- Job: hold a soft drain flap over a window in the side of a pool robot's clear PC tray, and let it swing outward when the robot is lifted and drains.
- Datum: the robot's vertical axis, and heights above the pool floor.
- Tray wall: radius 169.3 mm at height 22, rising evenly to 170.2 at height 69. The window is about 25 mm wide along the wall, from height 29 to 55.
- Flap: 36 mm wide, 0.8 mm thick, from height 26 to 66. Its top 4 mm, from height 62, is a bead 3.1 mm thick. Two ribs near its foot stand 2.2 mm off the wall.
- The flap must hang freely, without screws or glue.
- Room: the cover above has a radius of 175 mm and should touch a pool wall first.
- Chlorinated water, sun, light knocks.
- 100,000 a year.

The flap needs a hook for its bead and a clear way out below. I make an arched frame, open at the foot, about 41 mm wide and 42 mm high.

- It is moulded in clear PC, like the tray, so it can be solvent-welded. Its back follows the wall's curve, and the sides and top give a weld land 1.8 mm wide.
- It stands 4.8 mm off the wall, which stays just inside the 175 mm radius.
- Above height 59 a lintel, 1.6 mm thick, closes the front. Behind it is a pocket 3.2 mm deep for the 3.1 mm bead.
- A cross rib with its top at height 61.9 carries the bead. It stops 0.85 mm from the wall, so the 0.8 mm sheet passes but the bead can't.
- Below the lintel the frame is open, and the flap swings out through it.
- The outer sides have 1.5° of draft for a straight pull outward.

The part in CadQuery (millimetres):

```python
"""Side panel."""

import math
import cadquery as cq

FLOOR_Z = 22
TRAY_FOOT_R = 169.3
TRAY_R = 170.2
BAND_Z = 69
PANEL_HALF = 20.5
PANEL_Z = (26, 68)
PANEL_DEPTH = 4.8
PANEL_LINTEL_Z = 59
FLAP_BEAD_Z = (62, 66)


def tan(degrees):
    return math.tan(math.radians(degrees))


def turned(profile, arc):
    """A profile of (r, z) revolved about z; a part turn lies evenly about +x."""
    solid = cq.Workplane("XZ").polyline(profile).close().revolve(arc, (0, 0, 0), (0, 1, 0))
    return solid.rotate((0, 0, 0), (0, 0, 1), -arc / 2)


def tray_r(z):
    return TRAY_FOOT_R + (TRAY_R - TRAY_FOOT_R) * (z - FLOOR_Z) / (BAND_Z - FLOOR_Z)


def on_tray(t0, t1, z0, z1):
    """A profile between two distances from the tray's wall."""
    return [(tray_r(z0) + t0, z0), (tray_r(z0) + t1, z0), (tray_r(z1) + t1, z1), (tray_r(z1) + t0, z1)]


def radial_block(half, z0, z1, corner):
    """A block that points along +x, drafted outward."""
    x0, x1 = 165, 180
    s = (x1 - x0) * tan(1.5)
    near = cq.Sketch().rect(2 * half, z1 - z0).vertices().fillet(corner).reset()
    far = cq.Sketch().rect(2 * (half - s), z1 - z0 - 2 * s).vertices().fillet(corner - s).reset()
    return (
        cq.Workplane("YZ", origin=(x0, 0, (z0 + z1) / 2))
        .placeSketch(near, far.moved(cq.Location(cq.Vector(0, 0, x1 - x0))))
        .loft(ruled=True)
    )


def make_side_panel():
    """A frame that holds the drain flap by its bead. The flap swings out through it."""
    outer = radial_block(PANEL_HALF, *PANEL_Z, 2.5)
    inner = radial_block(PANEL_HALF - 1.8, PANEL_Z[0] - 6, PANEL_Z[1] - 1.8, 1)
    room = (
        turned(on_tray(-1, PANEL_DEPTH - 1.6, 15, 75), 30)
        .union(turned(on_tray(0, PANEL_DEPTH + 1, 15, PANEL_LINTEL_Z), 30))
        .intersect(inner)
        .cut(turned(on_tray(0.85, PANEL_DEPTH, FLAP_BEAD_Z[0] - 1.6, FLAP_BEAD_Z[0] - 0.1), 30))  # the drain flap hangs on this rib
    )
    return turned(on_tray(0, PANEL_DEPTH, 15, 75), 28).intersect(outer).cut(room)


result = make_side_panel()
```
